Design the outer plate that shields a traction battery on a vehicle's flank. With the battery's lower front corner as datum, the battery is 1,540 mm long and 610 mm high; its end brackets add 14.6 mm at each end, and a skid plate adds 9.5 mm below. The plate is backed by three lengthwise rails, 40 mm high, centred 40, 305 and 570 mm up, and by an upright at each end. It must pass a 5 kN sideways push on to them, wherever it lands, and it comes off with its rails for service, so it needs a hand hold to guide it. It works outdoors in salt air; 60 are needed a year.

The rails carry the push to the brackets, so the plate only has to span the 225 mm between them. At 6.35 mm, a strip as wide as that span and held at both rails sees about 93 MPa under 5 kN, well within S235. The free edge of the hand slot sees more and may dent. So may the plate's long edges, which overhang the top rail by 20 mm and the bottom rail by 29.5 mm: 5 kN on either edge, spread over twice its overhang, gives about 370 MPa.

It is laser-cut flat, welded to its rails and powder coated. A folded tray in thinner sheet would save mass, but would dent between the rails.

The outline is 1,569 x 620 mm. It covers the brackets' edges at both ends and the skid plate's edge below, and ends level with the battery's top, so nothing that scrapes along the flank can hook in behind its ends. The long edges stand free of the rails, with the battery 60 mm behind the plate, and can still be caught from above or below. Corners are rounded to 12 mm.

A slot of 180 x 36 mm gives a hand hold. Its upper edge lies 9 mm under the top rail, so fingers pass beneath the rail.

The part in FreeCAD (millimetres):

```python
"""Pack guard.

Y points to the vehicle's rear and Z up, from the ground under the front axle; the battery's lower front corner
is at Y 1400, Z 305. X runs through the plate's thickness.
"""

import FreeCAD as App
import Part
from FreeCAD import Vector

T2 = 1.9
T6 = 6.35
T10 = 9.53
T13 = 12.7
PACK_Y = (1400, 2940)
PACK_Z = (305, 915)
GRIP_AT, GRIP = (1860, 828), (180, 36)  # a hand slot in each guard, under its top rail
PACK_SEAT = (PACK_Y[0] - T2, PACK_Y[1] + T2)  # the brackets' faces; shims take up what welding leaves


def oblong(x0, x1, y0, y1, thick, radius):
    box = Part.makeBox(thick, x1 - x0, y1 - y0, Vector(0, x0, y0))
    corners = [e for e in box.Edges if e.BoundBox.XLength > thick / 2]
    return box.makeFillet(radius, corners)


def long_hole(at, length, width, thick):
    y, z = at
    r = width / 2
    c = length / 2 - r
    wire = Part.Wire([
        Part.LineSegment(Vector(0, y - c, z - r), Vector(0, y + c, z - r)).toShape(),
        Part.Arc(Vector(0, y + c, z - r), Vector(0, y + c + r, z), Vector(0, y + c, z + r)).toShape(),
        Part.LineSegment(Vector(0, y + c, z + r), Vector(0, y - c, z + r)).toShape(),
        Part.Arc(Vector(0, y - c, z + r), Vector(0, y - c - r, z), Vector(0, y - c, z - r)).toShape(),
    ])
    return Part.Face(wire).extrude(Vector(thick, 0, 0))


# its stripes are left off
plate = oblong(PACK_SEAT[0] - T13, PACK_SEAT[1] + T13, PACK_Z[0] - T10, PACK_Z[1], T6, 12)

result = plate.cut(long_hole(GRIP_AT, *GRIP, T6))
Part.show(result)
```
